When a robot's lower arm swings forward, a bundle of cables winds up around the shoulder axis. It needs something smooth to lie on.

Measure outward along that axis from the arm's hub floor.
- A fixed spindle, Ø70, runs along the axis.
- Nine M10 screw heads on washers Ø21 stand on the hub floor, on a Ø104 circle, 13 mm high.
- A steel bracket closes the space at 49 mm.
- The bundle is Ø30 and its centre runs at 31 mm. Its thickest cable is Ø11 and should not bend tighter than five times its diameter.

The bundle rolls on and off over 210° of arm travel, thousands of times a day, with little force. Surfaces must not wear the cable jackets. Dry, some dust. We build 300 arms a year.

Five diameters of the thickest cable is 55 mm. A drum of Ø108 puts that cable's centre at 54 + 5.5 = 59.5 mm, so the limit is kept with a little in hand.

The screw heads are in the way of a plain cylinder. Their washers reach in to Ø83, so the first 15 mm of the guide is a neck of Ø82 that stands inside them. From 15 mm the full Ø108 begins, 2 mm above the heads. It runs to 48.6 mm, which leaves the Ø30 bundle a flat 31.6 mm wide between the chamfers.

Acetal is slippery and easy on cable jackets, and it turns cleanly from tube. The bore is 70.4 and the length is 0.4 less than the space, so the guide drops onto the spindle and the bracket keeps it there with no fastener. Its square outer edges are chamfered by 1 mm.

CAD program (build123d, mm):

```python
"""Loop guide, turned about z: the hub floor lies at z = 80, and the bracket at z = 129."""

import math
from collections import namedtuple
from build123d import *

FLANGE_X = 142  # wrist centre to the tool flange
LEAD_IN = 0.5
SEAL_SLOPE = 20
LIP_LEAD_IN = 3.7
BUFFER = (20, 30, 24)
PILOT_PLAY = 0.04  # comes off a spigot
PLASTIC_PRESS = 0.08
GLAND = {1.5: (2, 1.15), 2: (2.7, 1.5)}  # width and depth for an O-ring's cord: a quarter squeezed, three quarters full
CLEAR = {3: 3.4, 4: 4.5, 5: 5.5, 6: 6.6, 8: 9, 10: 11}
Servo = namedtuple("Servo", "frame pilot pilot_l pcd m flange shaft shaft_l stack brake_d brake_l cap_d cap_l")
J1_MOTOR = Servo(120, 110, 4, 145, 8, 12, 22, 55, 150, 76, 8, 62, 38)  # 120 frame, 1.5 kW
SMALL_MOTOR = Servo(60, 50, 3, 70, 4, 8, 11, 26, 58, 0, 26, 0, 20)  # 60 frame, 200 W
Reducer = namedtuple("Reducer", "flange_d flange_t pcd count m body_d back front out_d out_z out_pcd out_count out_m bore in_d in_z pin pin_angle port", defaults=(0, 0, None))
J4_GEAR = Reducer(175, 14, 158, 12, 6, 140, 40, 28, 118, 34, 84, 8, 6, 56, 84, -58, 6, 0, (48, 90))  # hollow cycloidal, size 10
Spur = namedtuple("Spur", "module teeth face")
J1_WHEEL, J1_PINION = Spur(1.5, 102, 16), Spur(1.5, 34, 18)
J4_WHEEL, J4_PINION = Spur(1, 117, 12), Spur(1, 39, 13)
J1_WHEEL_HUB = (56, 68, 5)  # bore, screw circle, thread
J4_WHEEL_HUB = (62, 73, 4)
J1_PINION_HUB = (36, 46, 36, 5)  # hub, length over all, height of the set screw, its thread
J4_PINION_HUB = (24, 26, 21, 4)
DECK_Z = 146
TUBE_D, TUBE_BORE, TUBE_Z, TUBE_SPIGOT, TUBE_MOUTH = 48, 43, (DECK_Z, 301), 56, 5  # its lower mouth is a trumpet
TUBE_FLANGE = (80, 157, 161)
STOP_D = BUFFER[0]
STOP_Z = (185, 212)
STOP_FOOT = 153
STOP_HEAD = 24
STOP_SINK = (11, 203)
TUBE_HOLE = 54
TUBE_BUSH_BORE, TUBE_BUSH_MOUTH, TUBE_BUSH_Z = 42, 4, (302, 313)  # keeps the cables off the tube's steel mouth
GUIDE_D = 108
GUIDE_Y = -95
GUIDE_NECK = 82
HUB_FLOOR = -80
DRUM_Y = (-133, -257)
DRUM_WALL = 3
SPINDLE_D = 70
JOURNAL_D = 36
COLLAR = (42, -143)
BRACKET_T = 4
SPOOL = (300, 50.5, 103)
SPOOL_Y = -146
REEL_D, REEL_END, REEL_FLANGE = SPOOL[1] - 0.2, -240, (104, 70, 8)  # the spool's hub; flange: diameter, recess, thickness
FELT_D = 49
FELT_GAP = 3
KEEPER_D, KEEPER_BORE, SPOOL_FLOAT = 80, 32, 0.5
LID_NUT, SPINDLE_THREAD = (34, 24, 18, 28), 30  # lid nut: flange, thread, bore, length
CASE_X = 181
COLLAR_X, COLLAR_D = (221, 273), 192
SLEEVE_D, SLEEVE_BORE, SLEEVE_END, SLEEVE_FLANGE, SLEEVE_MOUTH = 55, 50, 318, (66, 6), 5
J4_BUSH_D, J4_BUSH_BORE, J4_BUSH_END, J4_BUSH_FLANGE = 60, 48, 327, (54, 2.5)  # turns with the forearm and its leads, and keeps them off the sleeve's tip; its flange lies behind the seal
J4_SEAL = (SLEEVE_D, 68, 8)
J4_FACE_RING = (69, 1.5)
BAND_L, BAND_LIP = 24, 4
WAY_X = 9
NOSE_D = 112
NOSE_X = (102, 122)
CROWN_HUB = (68, 43, 58, 28)  # diameter, its end, pilot on the shaft, the end of the shaft
CROWN_THREAD = (56, 34)  # the crown gear is the lock nut of both bearings: its thread, and where that ends
BALL_BEARING, ROLLER_BEARING = (60, 78, 10), (60, 90, 13)  # 6812; crossed roller 6013
FORK_BEARING, FORK_BEARING_Y = (45, 58, 7), 54  # 6809, inside the J6 reducer's screws
CAP_D = 78
CAP_FLANGE = (94, 62, 66)
SHIELD_D, SHIELD_COLLAR, SHIELD_HOLE, SHIELD_MOUTH = 52, (53.6, 14.5, 19), 44, 3  # the tube between the bevel gears and the torch cable; its collar lies between the wall and the crown gear
SHIELD_END = 27
SHIELD_PRESS = 0.05
J6_BORE, J6_FLANGE = 50, (76, 134)
RETAINER_T = 7
RETAINER_BORE = 80
RED_X = 130
MOUNT_STEPS = [(90, 164), (80, 174), (68, 184)]
MOUNT_BORE = 48
HOLDER = (50, 192, 28, 208, 30)
TORCH_SHANK = 22
CENTRE = ((0, 0),)
WAYS = {"X": Vector(1, 0, 0), "Y": Vector(0, 1, 0), "Z": Vector(0, 0, 1)}


def level(axis, height):
    """The sketch plane across an axis."""
    return {"X": Plane.YZ.offset(height), "Y": Plane.XZ.offset(-height), "Z": Plane.XY.offset(height)}[axis]


def facing(axis, height, way=1, at=(0, 0)):
    """The place on a face whose z points that way along the axis."""
    plane = level(axis, height)
    return Plane(plane.from_local_coords(at), x_dir=plane.x_dir, z_dir=WAYS[axis] * way).location


def outline(corners):
    """A sketch through corners (u, v) or (u, v, radius)."""
    with BuildSketch() as sketch:
        points = [c[:2] for c in corners]
        anticlockwise = sum(a[0] * b[1] - a[1] * b[0] for a, b in zip(points, points[1:] + points[:1])) > 0
        add(Face(Wire.make_polygon(points if anticlockwise else points[::-1])))
        for u, v, radius in (c for c in corners if len(c) > 2):
            fillet(sketch.vertices().sort_by_distance((u, v, 0))[0], radius)
    return sketch.sketch


def turned(profile, axis="Z", at=CENTRE, mode=Mode.ADD):
    """Revolves a closed profile of (diameter, height) or (diameter, height, radius) at each place."""
    half = outline([(d / 2, *rest) for d, *rest in profile])
    solid = Solid.revolve(half.face().moved(Plane.XZ.location), 360, Axis.Z)
    add([solid.moved(facing(axis, 0, 1, place)) for place in at], mode=mode)


def taper_l(step):
    """The length of the cone that leads a seal up a step in diameter."""
    return round(step / 2 / math.tan(math.radians(SEAL_SLOPE)), 1)


def broken(profile, size=LEAD_IN):
    """The profile of a turned piece with its square outer corners chamfered."""
    points = [Vector(d / 2, z) for d, z in profile]
    sense = sum(a.cross(b).Z for a, b in zip(points, points[1:] + points[:1]))
    out = []
    for before, here, after in zip(points[-1:] + points, points, points[1:] + points[:1]):
        a, b = before - here, after - here
        sharp = here.X > 0 and b.cross(a).Z * sense > 0 and abs(a.dot(b)) < 1e-6 and min(a.length, b.length) > 2.5 * size
        out += [here + a.normalized() * size, here + b.normalized() * size] if sharp else [here]
    return [(round(2 * p.X, 3), round(p.Y, 3)) for p in out]


J4_FACE = COLLAR_X[1] + J4_GEAR.out_z
J4_SEAL_X = J4_FACE + GLAND[J4_FACE_RING[1]][1] + LEAD_IN + J4_SEAL[2]
J4_BUSH_X = J4_SEAL_X + J4_BUSH_FLANGE[1]
ROLLER_X = NOSE_X[1] - ROLLER_BEARING[2]


def wheel_profile(gear, hub):
    tip = gear.module * (gear.teeth + 2)
    return broken([(hub[0], 0), (tip, 0), (tip, gear.face), (hub[0], gear.face)], 0.3)


def pinion_profile(gear, hub, bore):
    tip = gear.module * (gear.teeth + 2)
    return broken([(bore, 0), (tip, 0), (tip, gear.face), (hub[0], gear.face), (hub[0], hub[1]), (bore, hub[1])], 0.3)


J6_SHAFT_D = ROLLER_BEARING[0]
BALL_X = CROWN_HUB[1]
DRUM_BACK = DRUM_Y[0] + BRACKET_T
CROWN_SEAT, CROWN_SEAT_X = CROWN_HUB[2] - 0.01, CROWN_THREAD[1] + 2
KEEPER_Z = (FELT_GAP - REEL_END, SPOOL[2] + SPOOL_FLOAT - SPOOL_Y, -DRUM_Y[1] - DRUM_WALL)  # its boss, its flange, its end
SPINDLE_END, REEL_BACK = KEEPER_Z[2] - 0.5, -SPOOL_Y - REEL_FLANGE[2]
MOUTHS = {
    "tube_bush": ((TUBE_BUSH_BORE + 2 * TUBE_BUSH_MOUTH, TUBE_BUSH_Z[1]), (TUBE_BUSH_BORE, TUBE_BUSH_Z[1] - TUBE_BUSH_MOUTH), TUBE_BUSH_MOUTH),
    "cable_tube": ((TUBE_BORE + 2 * TUBE_MOUTH, TUBE_Z[0]), (TUBE_BORE, TUBE_Z[0] + TUBE_MOUTH), TUBE_MOUTH),
    "gear_shield": ((SHIELD_HOLE + 2 * SHIELD_MOUTH, WAY_X), (SHIELD_HOLE, WAY_X + SHIELD_MOUTH), SHIELD_MOUTH),
    "j4_sleeve": ((SLEEVE_BORE + 2 * SLEEVE_MOUTH, CASE_X - SLEEVE_FLANGE[1]), (SLEEVE_BORE, CASE_X - SLEEVE_FLANGE[1] + SLEEVE_MOUTH), SLEEVE_MOUTH),
    "j4_bush": ((J4_BUSH_BORE + 2 * SLEEVE_MOUTH, J4_BUSH_END), (J4_BUSH_BORE, J4_BUSH_END - SLEEVE_MOUTH), SLEEVE_MOUTH),
}
PROFILES = {
    "cable_tube": broken([*MOUTHS["cable_tube"][1::-1], (TUBE_SPIGOT - PILOT_PLAY, TUBE_Z[0]), (TUBE_SPIGOT - PILOT_PLAY, TUBE_FLANGE[1]), (TUBE_FLANGE[0], TUBE_FLANGE[1]), (TUBE_FLANGE[0], TUBE_FLANGE[2]), (TUBE_D, TUBE_FLANGE[2]),
                          (TUBE_D, TUBE_Z[1] - taper_l(LIP_LEAD_IN)), (TUBE_D - LIP_LEAD_IN, TUBE_Z[1]), (TUBE_BORE + 0.4, TUBE_Z[1]), (TUBE_BORE, TUBE_Z[1] - 0.5)]),
    "tube_bush": broken([(TUBE_BUSH_BORE, TUBE_BUSH_Z[0]), *((TUBE_HOLE + PLASTIC_PRESS, z) for z in TUBE_BUSH_Z), *MOUTHS["tube_bush"][:2]], 0.4),
    "j1_stop": broken([(CLEAR[6], STOP_FOOT), (STOP_D - PILOT_PLAY, STOP_FOOT), (STOP_D - PILOT_PLAY, STOP_Z[0] - LEAD_IN), (STOP_D, STOP_Z[0]), (STOP_D, STOP_Z[0] + BUFFER[2]), (STOP_HEAD, STOP_Z[0] + BUFFER[2]), (STOP_HEAD, STOP_Z[1]),
                       (STOP_SINK[0], STOP_Z[1]), STOP_SINK, (CLEAR[6], STOP_SINK[1])]),
    "bearing_cap": broken([(FORK_BEARING[1] + 0.03, FORK_BEARING_Y), (CAP_D - PILOT_PLAY, FORK_BEARING_Y), (CAP_D - PILOT_PLAY, CAP_FLANGE[1]), CAP_FLANGE[:2], CAP_FLANGE[::2],
                           (FORK_BEARING[1] - 4, CAP_FLANGE[2]), (FORK_BEARING[1] - 4, CAP_FLANGE[1] - 0.5), (FORK_BEARING[1] + 0.03, CAP_FLANGE[1] - 0.5)]),
    "j1_wheel": wheel_profile(J1_WHEEL, J1_WHEEL_HUB),
    "j4_wheel": wheel_profile(J4_WHEEL, J4_WHEEL_HUB),
    "j1_pinion": pinion_profile(J1_PINION, J1_PINION_HUB, J1_MOTOR.shaft),
    "j4_pinion": pinion_profile(J4_PINION, J4_PINION_HUB, SMALL_MOTOR.shaft),
    # the heights of these pieces are distances from the robot's middle plane, which lies 80 inward of the hub floor
    "spindle": broken([(22.5, -HUB_FLOOR), (SPINDLE_D, -HUB_FLOOR), (SPINDLE_D, -DRUM_BACK), (COLLAR[0], -DRUM_BACK), (COLLAR[0], -COLLAR[1]), (JOURNAL_D, -COLLAR[1]), (JOURNAL_D, KEEPER_Z[0]), (KEEPER_BORE - 0.1, KEEPER_Z[0]),
                       (KEEPER_BORE - 0.1, SPINDLE_END), (LID_NUT[1], SPINDLE_END), (LID_NUT[1], SPINDLE_END - SPINDLE_THREAD), (22.5, SPINDLE_END - SPINDLE_THREAD)]),
    "spool_hub": broken([(REEL_FLANGE[1], REEL_BACK), (REEL_FLANGE[0], REEL_BACK), (REEL_FLANGE[0], -SPOOL_Y), (REEL_D, -SPOOL_Y), (REEL_D, -REEL_END), (JOURNAL_D + 0.2, -REEL_END), (JOURNAL_D + 0.2, -COLLAR[1]), (REEL_FLANGE[1], -COLLAR[1])]),
    "keeper": broken([(KEEPER_BORE, KEEPER_Z[0]), (FELT_D, KEEPER_Z[0]), (FELT_D, KEEPER_Z[1]), (KEEPER_D, KEEPER_Z[1]), (KEEPER_D, KEEPER_Z[2]), (KEEPER_BORE, KEEPER_Z[2])]),
    "loop_guide": broken([(SPINDLE_D + 0.4, -HUB_FLOOR), (GUIDE_NECK, -HUB_FLOOR), (GUIDE_NECK, -GUIDE_Y), (GUIDE_D, -GUIDE_Y), (GUIDE_D, -DRUM_BACK - 0.4), (SPINDLE_D + 0.4, -DRUM_BACK - 0.4)], 1),
    "lid_nut": broken([(LID_NUT[2], -DRUM_Y[1] - LID_NUT[3]), (LID_NUT[1], -DRUM_Y[1] - LID_NUT[3]), (LID_NUT[1], -DRUM_Y[1]), (LID_NUT[0], -DRUM_Y[1]), (LID_NUT[0], -DRUM_Y[1] + 3), (LID_NUT[2], -DRUM_Y[1] + 3)]),

    # these stand along x
    "j4_band": broken([(J4_GEAR.flange_d + 0.2, COLLAR_X[1] + 0.5), (COLLAR_D + 1, COLLAR_X[1] + 0.5), (COLLAR_D + 1, COLLAR_X[1] + BAND_L + 1), (J4_GEAR.flange_d - 3, COLLAR_X[1] + BAND_L + 1), (J4_GEAR.flange_d - 3, COLLAR_X[1] + J4_GEAR.flange_t + BAND_LIP),
                       (J4_GEAR.body_d + 4, COLLAR_X[1] + J4_GEAR.flange_t + BAND_LIP), (J4_GEAR.body_d + 4, COLLAR_X[1] + J4_GEAR.flange_t), (J4_GEAR.flange_d + 0.2, COLLAR_X[1] + J4_GEAR.flange_t)]),
    "j4_sleeve": broken([*MOUTHS["j4_sleeve"][1::-1], (SLEEVE_FLANGE[0], CASE_X - SLEEVE_FLANGE[1]), (SLEEVE_FLANGE[0], CASE_X), (SLEEVE_D, CASE_X), (SLEEVE_D, SLEEVE_END - taper_l(LIP_LEAD_IN)),
                         (SLEEVE_D - LIP_LEAD_IN, SLEEVE_END), (SLEEVE_BORE + 0.6, SLEEVE_END), (SLEEVE_BORE, SLEEVE_END - 0.8)]),
    "j4_bush": broken([(J4_BUSH_FLANGE[0], J4_SEAL_X), (J4_SEAL[1] - 0.2, J4_SEAL_X), (J4_SEAL[1] - 0.2, J4_BUSH_X), (J4_BUSH_D - 0.2, J4_BUSH_X), (J4_BUSH_D - 0.2, J4_BUSH_END), *MOUTHS["j4_bush"][:2],
                       (J4_BUSH_BORE, SLEEVE_END + 3.5), (SLEEVE_BORE + 1, SLEEVE_END + 1), (J4_BUSH_FLANGE[0], SLEEVE_END + 1)], 0.3),
    "gear_shield": broken([*MOUTHS["gear_shield"][1::-1], (SHIELD_D + SHIELD_PRESS, WAY_X), (SHIELD_D + SHIELD_PRESS, SHIELD_COLLAR[1]), SHIELD_COLLAR[:2], SHIELD_COLLAR[::2], (J6_BORE - 0.2, SHIELD_COLLAR[2]),
                           (J6_BORE - 0.2, SHIELD_END), (SHIELD_HOLE + 2, SHIELD_END), (SHIELD_HOLE, SHIELD_END - 2)], 0.4),
    "j6_shaft": broken([(J6_BORE, CROWN_HUB[3]), (CROWN_THREAD[0], CROWN_HUB[3]), (CROWN_THREAD[0], CROWN_SEAT_X), (CROWN_SEAT, CROWN_SEAT_X), (CROWN_SEAT, BALL_X + 0.5), (J6_SHAFT_D, BALL_X + 0.5), (J6_SHAFT_D, NOSE_X[1]), (69, NOSE_X[1]), (69, NOSE_X[1] + 1), (J6_FLANGE[0] - PILOT_PLAY, NOSE_X[1] + 1), (J6_FLANGE[0] - PILOT_PLAY, J6_FLANGE[1]), (J6_BORE, J6_FLANGE[1])]),
    "j6_spacer": broken([(J6_SHAFT_D + 0.2, BALL_X + BALL_BEARING[2]), (65.5, BALL_X + BALL_BEARING[2]), (65.5, ROLLER_X), (J6_SHAFT_D + 0.2, ROLLER_X)]),
    "retainer": broken([(RETAINER_BORE, NOSE_X[1]), (NOSE_D, NOSE_X[1]), (NOSE_D, NOSE_X[1] + RETAINER_T), (RETAINER_BORE, NOSE_X[1] + RETAINER_T)]),
    "tool_flange": broken([(J6_FLANGE[0], RED_X), (NOSE_D, RED_X), (NOSE_D, FLANGE_X), (J6_BORE, FLANGE_X), (J6_BORE, J6_FLANGE[1]), (J6_FLANGE[0], J6_FLANGE[1])]),
    "torch_mount": broken([(MOUNT_BORE - 4, FLANGE_X - 4), (J6_BORE - 0.1, FLANGE_X - 4), (J6_BORE - 0.1, FLANGE_X), *((d, x) for (d, end), start in zip(MOUNT_STEPS, [FLANGE_X] + [s[1] for s in MOUNT_STEPS]) for x in (start, end)),
                           (HOLDER[4], MOUNT_STEPS[-1][1]), (HOLDER[4], MOUNT_STEPS[-1][1] - 14), (MOUNT_BORE - 4, MOUNT_STEPS[-1][1] - 14)], 0.8),
    "torch_holder": broken([(TORCH_SHANK, MOUNT_STEPS[-1][1] - 12), (HOLDER[4] - PILOT_PLAY, MOUNT_STEPS[-1][1] - 12), (HOLDER[4] - PILOT_PLAY, MOUNT_STEPS[-1][1]), (HOLDER[0], MOUNT_STEPS[-1][1]), (HOLDER[0], HOLDER[1]), (HOLDER[2] + 3, HOLDER[1]),
                            (HOLDER[2] + 3, HOLDER[3] - 5), (HOLDER[2] - 2, HOLDER[3]), (TORCH_SHANK, HOLDER[3])]),
}
profile = PROFILES["loop_guide"]

with BuildPart() as piece:
    turned(profile)

result = piece.part
```
